Under a small nanopositioning stage, a cover keeps debris out of the wiring bay and must come off for service without marking the body. It lies in a cross-shaped recess, 38.4 mm long and 23 mm wide in each arm, with 2 mm inner and 1.7 mm outer corner radii; the seat, left bare when the body is anodised, is 0.9 mm above the bench, the bay it closes is a cross of 36 by 22 mm, and cable ferrules come within 0.15 mm of the seat's plane. The cover carries no load, is wiped with isopropanol and must be earthed through the seat; 400 are needed a year.

The ferrules leave no height behind the seat, so the cover is flat sheet without ribs or screws: 0.61 mm aluminium, laser-cut and deburred. It stays 0.29 mm off the bench.

The outline is a cross 38 mm long and 22.6 mm wide in each arm, 0.2 mm inside the recess all round. It overlaps the bay by 1 mm at the four arm ends, where most of the adhesive holds, and by 0.3 mm along the arms' sides.

A peelable conductive adhesive both fixes and earths it. The inner face is therefore left bare, and only the outside is anodised.

A notch 4 mm wide and 0.5 mm deep in one end lets a blade in to lift it, so the body's edge need not be prised.

CAD program (FreeCAD, mm):

```python
"""Bottom cover. Its outer face is at z = 0, which is 0.29 mm above the bench."""

import FreeCAD as App
import Part
from FreeCAD import Vector

SIDE = 40
HALF = SIDE / 2
FOOT = 8.5
PAD_R = 2
COVER_T = 0.61
COVER_INSET = 0.2
LIP = 0.8
MILL_R = 1.7
PRY_W = 4
PRY_DEPTH = 0.5


def upright_edges(shape):
    """The straight edges along Z, nearest to the Z axis first."""
    edges = [e for e in shape.Edges
             if len(e.Vertexes) == 2 and abs(e.Vertexes[0].Z - e.Vertexes[1].Z) > 1e-4]
    return sorted(edges, key=lambda e: Vector(e.CenterOfMass.x, e.CenterOfMass.y, 0).Length)


def rounded_plate(length, width, thickness, radius):
    """A plate centred on the Z axis, with round corners."""
    plate = Part.makeBox(length, width, thickness, Vector(-length / 2, -width / 2, 0))
    return plate.makeFillet(radius, upright_edges(plate))


def cross(length, width, inner_r, outer_r, thickness):
    """A flat cross, rounded by inner_r where its arms meet and by outer_r at their ends."""
    arms = rounded_plate(length, width, thickness, outer_r).fuse(
        rounded_plate(width, length, thickness, outer_r)).removeSplitter()
    return arms.makeFillet(inner_r, upright_edges(arms)[:4])


cover = cross(SIDE - 2 * (LIP + COVER_INSET), SIDE - 2 * (FOOT + COVER_INSET), PAD_R + COVER_INSET, MILL_R, COVER_T)
cover = cover.cut(Part.makeBox(PRY_W, 2 * PRY_DEPTH, COVER_T,
                               Vector(-PRY_W / 2, HALF - LIP - COVER_INSET - PRY_DEPTH, 0)))  # a blade lifts it here

result = cover
Part.show(result)
```
